A steel transformer cover is clamped against a ground porcelain face from below with 20 kN, and the porcelain must not touch the steel directly. Around the common axis, the cover has a 70 mm hole and two strips underneath, 112 mm apart. The porcelain's face starts at the rounded mouth of a recess, 77 mm across, and has flats 108 mm apart. A porcelain spigot of up to 69 mm passes through the middle. Hot oil at 105 °C lies on both sides of the joint, so it needn't seal. 6,000 a year are needed.

With oil on both sides this layer only has to cushion, so it is pressboard, which suits hot transformer oil and settles less than a soft gasket would. A 2 mm sheet evens out the steel against the ground porcelain.

The bore of 69.5 mm passes the largest spigot. The outside is 108 mm, as wide as the porcelain across its flats, so the ring fits between the strips. Over the part of it that bears on porcelain, 20 kN gives about 4.5 MPa. It is a plain ring, die cut from sheet, with a web of 19 mm that stays stiff enough to handle.

The model, in CadQuery:

```python
"""Inner gasket."""

import cadquery as cq

GASKET_BORE = 69.5  # passes the largest glazed spigot
INNER_GASKET = (108, GASKET_BORE, 2)


def make_gasket(outside, bore, sheet):
    return cq.Workplane("XY").circle(outside / 2).circle(bore / 2).extrude(sheet)


result = make_gasket(*INNER_GASKET)
```
